- Holds a photoelectric switch under the tip of a stacker's fork, looking ahead into the pallet.
- Switch: M12 x 1 thread, 30 g, with a 17 mm lock nut on the cable side. Its axis runs along the fork on the middle line, 12 mm below the blade's flat underside.
- The holder's cable-side face lies 61 mm back from the fork's tip.
- Two steel toes under the blade close in on either side and leave 67 mm between them there.
- Nothing may hang lower than the fork's ribs, 49 mm below the blade's underside.
- Knocks from broken pallet boards are to be expected.
- Needed: 400 a year.

The switch weighs next to nothing; knocks decide the shape. The tab is a 6 mm plate of S235 that stands square to the fork, with its upper edge made to weld to the blade.

That edge is 62 mm long, the most that goes between the toes with a little room for fitting. Downward the tab narrows to 32 mm, with 8 mm corner radii, so a loose board that pushes from the side slides off. One met head-on strikes the switch or the flat face squarely; the plate's 62 x 6 mm root bears about 7 kN at the height of the axis before it yields. A switch that stands out ahead of the plate takes the blow on its lens and breaks long before that, so it is screwed in only until the lens is level with the tip-side face. A broad board then meets the plate; a splinter can still break the lens. It is 24 mm high, with the threaded hole in the middle: 6 mm of metal stays under the thread, and the 17 mm nut has a full seat, if the weld leaves it free. The nut's corners come within 2.2 mm of the blade, so the edge is welded along its whole length on the tip side, but on the cable side only over the outer 15 mm at each end.

Six millimetres also gives six turns of the M12 x 1 thread, so the switch can be set by screwing and then locked. The tab is laser cut and tapped.

The part in CadQuery (millimetres):

```python
"""Tip tab. The origin lies on the switch's axis, in the cable-side face; y points up to the blade, whose underside is at y = 12, and z points away from the fork's tip."""

import cadquery as cq

SENSOR_THREAD = 12
TAB_T = 6
TIP_TAB = (62, 24)


def make_tip_tab():
    return (
        cq.Workplane("XY")
        .polyline([
            (TIP_TAB[0] / 2 - 15, -TIP_TAB[1] / 2),
            (TIP_TAB[0] / 2, TIP_TAB[1] / 2),
            (-TIP_TAB[0] / 2, TIP_TAB[1] / 2),
            (-TIP_TAB[0] / 2 + 15, -TIP_TAB[1] / 2),
        ])
        .close()
        .extrude(-TAB_T)
        .edges("|Z").edges("<Y").fillet(8)
        .faces(">Z").workplane(origin=(0, 0, 0))
        .hole(SENSOR_THREAD)
    )


result = make_tip_tab()
```
